Workboats lie against the side of a floating tidal turbine, and this buffer keeps their hulls off the steel. It lies on a straight flat bar 76.2 mm wide and 4,000 mm long, which has M16 threads on its middle line at 200, 1,400, 2,600 and 3,800 mm from the fore end. A steel strip, 38.1 mm wide and 6.35 mm thick, lies inside the buffer from 100 to 3,900 mm and spreads the pull of M16 x 45 socket screws with 24 mm heads. The next buffer in the row starts 10 mm further on. It meets spray, sun and rubbing all year; six are needed a year.

A buffer has to give, so this is a hollow D in EPDM, which stands sun and salt water. At six a year a die of our own makes no sense: a stock extruded profile is sawn to 4,000 mm and drilled.

The section is 100 mm wide and 80 mm high. Its hollow is 44 mm wide, which takes the 38.1 mm strip and leaves 28 mm of rubber at the sides and crown. The base is 20 mm thick. With the strip on it, a 45 mm screw still reaches 18.6 mm into the bar.

Four 17.5 mm holes pass the screws through the base. Above them, 30 mm holes through the crown let the 24 mm heads and the key in from outside, so a worn length is changed without touching the hull.

The part in build123d (millimetres):

```python
"""Slim fender."""

from build123d import *

CLEAR = {6: 6.6, 10: 11, 12: 13.5, 16: 17.5, 20: 22, 24: 25}  # clearance holes
SLIM_FENDER = (100, 80, 20, 44, 76.2)
FENDER_L = 4000
FENDER_SCREW_END, FENDER_SCREW_PITCH, FENDER_ACCESS = 200, 1200, 30
UP = (Align.CENTER, Align.CENTER, Align.MIN)
CUT = Mode.SUBTRACT


def bores(points, d, z0, z1):
    with Locations(*[(x, y, min(z0, z1)) for x, y in points]):
        Cylinder(d / 2, abs(z1 - z0), align=UP, mode=CUT)


def fender_screws(length):
    count = round((length - 2 * FENDER_SCREW_END) / FENDER_SCREW_PITCH + 0.4)
    return [FENDER_SCREW_END + k * (length - 2 * FENDER_SCREW_END) / count for k in range(count + 1)]


profile = SLIM_FENDER
length = FENDER_L

width, height, base, bore, _ = profile
with BuildPart() as part:
    with BuildSketch(Plane.YZ):
        for w, z, mode in ((width, 0, Mode.ADD), (bore, base, CUT)):
            with BuildLine():
                Polyline((-w / 2, height - width / 2), (-w / 2, z), (w / 2, z), (w / 2, height - width / 2))
                RadiusArc((-w / 2, height - width / 2), (w / 2, height - width / 2), w / 2)
            make_face(mode=mode)
    extrude(amount=length)
    points = [(x, 0) for x in fender_screws(length)]
    bores(points, CLEAR[16], 0, base)
    bores(points, FENDER_ACCESS, base + 1, height)

result = part.part
```
